A 25.4 mm glass optic lies in a metal cell and is held by a threaded ring. Something must keep the metal off the glass; that is this part, and each cell gets two.

The cell's recess is 13 mm deep. From its floor upwards it is a Ø25.5 bore for 3.8 mm, then widens. The thread, M27x1, begins 6 mm above the floor. The retaining ring is 2.5 mm thick. Floor and ring both have Ø23 openings, which the beam uses fully.

Optics from thin windows to 4 mm must be clamped between two of these parts. Thicker ones, up to 7 mm, get one, between the glass and the retaining ring. The ring is tightened gently with a spanner, and users change optics often, at 15 to 30 °C. The part must not scratch or shed on coated glass. We need 300 a year.

PTFE is soft against coated glass, slides under a turning ring and needs no finish. At 300 a year it is turned from rod and parted off; a mould would not pay.

The thickness is set from both ends. Two rings of 3 mm fill the 6 mm below the thread, so even a very thin window is reached by the retaining ring. With one ring, a 7 mm optic and the 2.5 mm retaining ring the stack is 12.5 mm, inside the 13 mm recess, though one face of the glass then meets metal.

The outside is Ø25.3, which drops into the Ø25.5 bore with 0.2 mm to spare. The inside is Ø23.9, wider than the Ø23 openings on either side, because the ring need not sit central. That leaves a band 0.7 mm wide. One inner edge has a chamfer of only 0.2 mm, so that 0.5 mm of flat is left on that face.

With a Ø23 inside, the ring could cover the edge of the beam. It can slip 0.1 mm sideways in the bore; the upper ring lies in the thread, about Ø25.9 inside, and can slip 0.3 mm, or 0.43 mm if the thread is cut to its 6H limit of Ø26.15. The Ø23.9 inside allows 0.45 mm.

The ring next to the retaining ring goes in with its chamfer toward that ring, away from the glass. Slipped 0.43 mm, it then still laps a central optic by 0.32 mm at the narrowest place, less the glass's own bevel; the other way round it would be 0.12 mm.

The model, in build123d:

```python
"""Cushion ring."""

from build123d import *

CUSHION_BORE_D = 23.9  # clears the 23 mm beam with the ring 0.45 off centre
CUSHION_D, CUSHION_T, CUSHION_EDGE = 25.3, 3, 0.2
BASE = (Align.CENTER, Align.CENTER, Align.MIN)


def rims(part, d):
    """The circular edges of one diameter."""
    return part.edges().filter_by(GeomType.CIRCLE).filter_by(lambda edge: abs(2 * edge.radius - d) < 0.001)


with BuildPart() as ring:
    Cylinder(CUSHION_D / 2, CUSHION_T, align=BASE)
    Hole(CUSHION_BORE_D / 2)
    chamfer(rims(ring, CUSHION_BORE_D).sort_by(Axis.Z)[-1], CUSHION_EDGE)

result = ring.part
```
